Inside a fibre tester's optical module, one piece must hold five coupler tubes (3 x 35 mm), eleven splice sleeves (2.3 x 25) and the spare length of 0.9 mm fibres that may not bend tighter than 30 mm. With x from the centreline, y from the module's foot and heights from the circuit board, the parts below reach 8 and the case's inside is at 26.9. The free space is 113 wide, from y = 4 to 108.6, less 8.2 mm columns at (±50.7, 22) and (±50.7, 109). Fibres come up from diodes on the board. Two port ferrules with 3 mm holders lie along y at x = ±23.7, height 12.4, their heels at y = 104.8; they must slide 0.6 mm before their glue sets. M2 screws at (±14, 18.5) and (±14, 82) go through the board. Splicing is handwork, on 5,000 a year.

The bend limit fixes the plan: a track with two straights 35 mm long and corners of 32.3 mm radius, about 100 x 103 mm outside. That just passes the columns. Spare turns lie between this rim and a spool of 30 mm radius.

I mould it in ABS, open at the top, so that the operator sees every fibre while splicing. Combs on one straight hold the five tubes side by side. On the other, the splices lie two deep in six slots, which gives twelve places for eleven.

Eight tabs reach over the spare turns. The floor has a window under each, so the mould forms them without slides. Slots at both ends of the floor let the diodes' fibres climb in. At the top, two cradles with about 0.05 mm of play each side, at the holders' mid-height, guide the ferrules' holders while they slide. Four tubes under the floor stand on the board and take the screws.

CAD program (CadQuery, mm):

```python
"""Fibre tray."""

import math
import cadquery as cq

DRAFT = 1
RIB_DRAFT = 0.6
BOARD_T = 1.6
CLEAR_D = 2.4
WELL_D = 5.1
TUBE_D = 8.2
SEAT_T = 2
ACQ_Z = 47.5
ACQ_TOP = ACQ_Z + BOARD_T
CASE_TOP = 117.5
PORT_X = 23.7
SC_ENDS = (-7, 5)
SC_FLOAT = 0.6
FERRULE_Y = (104.8, 114)
COLLAR_T = 0.5
FORK_T = 1.4
FORK_Y = CASE_TOP + SC_ENDS[0] - COLLAR_T
TRACK_R = 32.3
TRACK_X = 16
SPOOL_R = 30
SPOOL_IN = 3
TRAY_Z, TRAY_T, TRAY_TOP, TRAY_SCREWS = 60, 1.5, 71, [(x, y) for x in (-14, 14) for y in (18.5, 82)]
OPTIC_D, OPTIC_Y, OPTIC_XS = 3, (38, 73), [-46.7 + 4.2 * i for i in range(5)]
SPLICE_D = 2.3
SPLICE_XS = [29.6 + 3.5 * i for i in range(6)]
COMB_Y = (47, 64)


def block(x0, x1, y0, y1, z0, z1, r=0, draft=DRAFT):
    """A flat outline at z0, drawn to z1 and narrowing on the way by the draft (widening, if that is negative)."""
    w, h = abs(x1 - x0), abs(y1 - y0)
    sections = []
    for z, inset in ((z0, 0), (z1, (z1 - z0) * math.tan(math.radians(draft)))):
        section = cq.Workplane("XY", origin=((x0 + x1) / 2, (y0 + y1) / 2, z))
        if r:
            section = section.rect(w - 2 * r, h - 2 * r).offset2D(r - inset)
        else:
            section = section.rect(w - 2 * inset, h - 2 * inset)
        sections.append(section.val())
    return cq.Workplane(obj=cq.Solid.makeLoft(sections, True))


def pad(w, h, z0, z1, r=0, draft=DRAFT):
    return block(-w / 2, w / 2, -h / 2, h / 2, z0, z1, r, draft)


def post(d, z0, z1, draft=RIB_DRAFT):
    """A round post from z0 up or down to z1, narrowing on the way by the draft."""
    height = abs(z1 - z0)
    end_r = d / 2 - height * math.tan(math.radians(draft))
    direction = cq.Vector(0, 0, 1 if z1 > z0 else -1)
    return cq.Workplane(obj=cq.Solid.makeCone(d / 2, end_r, height, cq.Vector(0, 0, z0), direction))


def at(places, part):
    """Copies of a part at the given points or locations."""
    return cq.Workplane("XY").pushPoints(places).eachpoint(lambda loc: part.val().moved(loc))


def grown(box, by):
    return box[0] - by, box[1] + by, box[2] - by, box[3] + by


def both(x, y):
    return [(-x, y), (x, y)]


def screw_tubes(body, places, board_top, inner, outer):
    """Tubes from the tray's floor down to the circuit board, with wells for M2 heads."""
    clearance = cq.Workplane("XY", origin=(0, 0, board_top)).circle(CLEAR_D / 2).extrude(SEAT_T)
    return (
        body.union(at(places, post(TUBE_D, inner, board_top)))
        .cut(at(places, post(WELL_D, outer, board_top + SEAT_T)))
        .cut(at(places, clearance))
    )


TRACK, TRAY_UNDER = (-TRACK_X, TRACK_X, *OPTIC_Y), TRAY_Z - TRAY_T
TRAY_TABS = [
    cq.Location((sx * TRACK_X, OPTIC_Y[sy > 0], 0), (0, 0, 1), sy * (90 - sx * (90 - angle)))
    * cq.Location((TRACK_R, 0, 0))
    for sx in (-1, 1)
    for sy in (-1, 1)
    for angle in (15, 50)
]


def tab_windows():
    return at(TRAY_TABS, block(-6.6, 0.25, -3, 3, TRAY_UNDER, TRAY_TOP - TRAY_T, draft=RIB_DRAFT))


def make_fibre_tray():
    """A track for the fibres: five tubes on one straight, eleven splices on the other, and spare turns between spool and rim, under tabs.

    x runs from the centreline and y from the module's foot; the top of the circuit board is at z = 49.1.
    """
    low, high = OPTIC_Y
    tray = block(*grown(TRACK, TRACK_R + TRAY_T), TRAY_UNDER, TRAY_TOP, TRACK_R + TRAY_T, RIB_DRAFT)
    tray = tray.cut(block(*grown(TRACK, TRACK_R), TRAY_Z, TRAY_TOP, TRACK_R, -RIB_DRAFT))

    # spool, open where the ports' fibres leave the track
    centres = [(0, low + SPOOL_IN), (0, high - SPOOL_IN)]
    spool = (
        at(centres, post(2 * SPOOL_R, TRAY_Z, TRAY_TOP - 2))
        .combine()
        .cut(at(centres, post(2 * (SPOOL_R - TRAY_T), TRAY_Z, TRAY_TOP - 2, -RIB_DRAFT)))
        .cut(block(-40, 40, low - 10, high + 18, TRAY_Z, TRAY_TOP, draft=-RIB_DRAFT))
        .cut(block(-18.5, 18.5, 0, low, TRAY_Z, TRAY_TOP, draft=-RIB_DRAFT))
    )
    tray = tray.union(spool)

    # the diodes' tails climb through these
    slots = [(0, low - TRACK_R + 2.7), (0, high + TRACK_R - 2.7)]
    tray = tray.cut(at(slots, pad(46, 4.4, TRAY_UNDER, TRAY_Z, 1, 0)))

    # combs
    for s, xs, d, rows in ((-1, OPTIC_XS, OPTIC_D, 1), (1, SPLICE_XS, SPLICE_D, 2)):
        top = TRAY_Z + rows * d
        for y in COMB_Y:
            x0, x1 = s * (min(map(abs, xs)) - d / 2 - 1.4), s * (TRACK_X + TRACK_R + 0.5)
            tray = tray.union(block(x0, x1, y - 1.5, y + 1.5, TRAY_Z, top, draft=RIB_DRAFT))
        gaps = [(x, y) for x in xs for y in COMB_Y]
        tray = tray.cut(at(gaps, pad(d + 0.06, 4, TRAY_Z, top, draft=-RIB_DRAFT)))

    # cradles in which the ports' ferrules slide until their glue has set
    cradle = block(-3.1, 3.1, FERRULE_Y[0] - SC_FLOAT, FORK_Y - FORK_T - SC_FLOAT, TRAY_UNDER, TRAY_Z + OPTIC_D, draft=RIB_DRAFT)
    groove = block(-OPTIC_D / 2 - 0.03, OPTIC_D / 2 + 0.03, FERRULE_Y[0] - 3, FORK_Y, TRAY_Z, TRAY_TOP, draft=-RIB_DRAFT)
    tray = tray.union(at(both(PORT_X, 0), cradle)).cut(at(both(PORT_X, 0), groove))

    tray = tray.cut(tab_windows())
    tray = tray.union(at(TRAY_TABS, block(-6, 0.8, -2.5, 2.5, TRAY_TOP - TRAY_T, TRAY_TOP, 0.5)))
    return screw_tubes(tray, TRAY_SCREWS, ACQ_TOP, TRAY_UNDER, TRAY_Z)


result = make_fibre_tray()
```
